People lift a loaded magazine rack by this piece, with up to 340 N, sometimes at its edge and close to one end, and they also set a 90 mm mug on it. It spans two end boards 455 mm apart, each with a housing 52.3 mm wide, 18.3 mm high and 6 mm deep, centred on the piece; through the bottom of each housing come two pegs with 7.9 mm shanks, 16 mm either side of the centre, which reach 31 mm beyond it. The rack's feet touch the ground out to 70 mm from the centreline, and a mug put down anywhere must not tip it.

A mug needs a flat top, so this is a level pine board, 134 mm wide. Its edges are 67 mm from the centreline, inside the feet, so no weight set on it can tip the rack on a level floor. The price is that a hand cannot close round it.

At 18 mm thick it fits the housings, and 340 N at mid-span gives 340 x 455 / 4 over 134 x 18² / 6, or 5.3 MPa along the grain.

Each end has a tongue 52 mm wide that helps the pegs against twist. It is 5.5 mm long in a 6 mm housing, so the shoulders close first. Drilled 4 mm reliefs clear the radius that the router leaves at its roots. Two 8 mm bores in each end are 36 mm deep and countersunk, with room for spare glue.

The edges are rounded R2, and the four corners, which stand out beside the ends, are cut back and faceted.

The part in CadQuery (millimetres):

```python
"""Handle."""

from math import radians, sqrt, tan
import cadquery as cq

SPAN = 455  # between the ends; A4 magazines lie on their long edge
EDGE_R = 2
HANDLE_W = 134  # keeps both edges inside the rack's feet
HANDLE_T = 18
HANDLE_PEGS = (-16, 16)
TONGUE_W = 52
TONGUE_L = 5.5  # short of the housing's bottom, so that the shoulders close
RELIEF_D = 4  # clears the cutter's radius from the tongue's roots
NOSE_CUT = 4  # back from each corner, along its diagonal
FACET_CUT = 11  # the same, on the upper and lower faces
FACET_ANGLE = 30  # from the upper and lower faces
BORE_D = 8
BORE_DEPTH = 36  # from the tongue's tip; 5.5 are left under the peg for spare glue
SINK_D = 10  # leads the peg into that bore
HANDLE_L = SPAN + 2 * TONGUE_L
RELIEFS = [(i * (SPAN + RELIEF_D / sqrt(2)) / 2, j * (TONGUE_W + RELIEF_D / sqrt(2)) / 2) for i in (-1, 1) for j in (-i, i)]

land = HANDLE_T / 2 - (FACET_CUT - NOSE_CUT) * tan(radians(FACET_ANGLE))
diagonals = [
    cq.Plane(origin=(i * SPAN / 2, j * HANDLE_W / 2, 0), xDir=(-i, -j, 0), normal=(-j, i, 0))
    for i in (-1, 1) for j in (-1, 1)
]

handle = (
    cq.Workplane("XY")
    .box(SPAN, HANDLE_W, HANDLE_T)
    .union(cq.Workplane("XY").box(HANDLE_L, TONGUE_W, HANDLE_T))
)
# Rounded all round, but for the tips of the tongues
handle = handle.faces("|Z").edges("not (<X or >X)").fillet(EDGE_R)
handle = handle.faces(">Z").workplane(origin=(0, 0, 0)).pushPoints(RELIEFS).hole(RELIEF_D)

# Each corner is cut back, with a facet above and below
for diagonal in diagonals:
    handle = handle.cut(
        cq.Workplane(diagonal)
        .polyline([
            (0, -HANDLE_T / 2), (FACET_CUT, -HANDLE_T / 2), (NOSE_CUT, -land), (NOSE_CUT, land),
            (FACET_CUT, HANDLE_T / 2), (0, HANDLE_T / 2),
        ])
        .close()
        .extrude(FACET_CUT, both=True)
    )

for end in ("<X", ">X"):
    handle = (
        handle.faces(end)
        .workplane(origin=(0, 0, 0))
        .pushPoints([(y, 0) for y in HANDLE_PEGS])
        .cskHole(BORE_D, SINK_D, 90, depth=BORE_DEPTH)
    )

result = handle
```
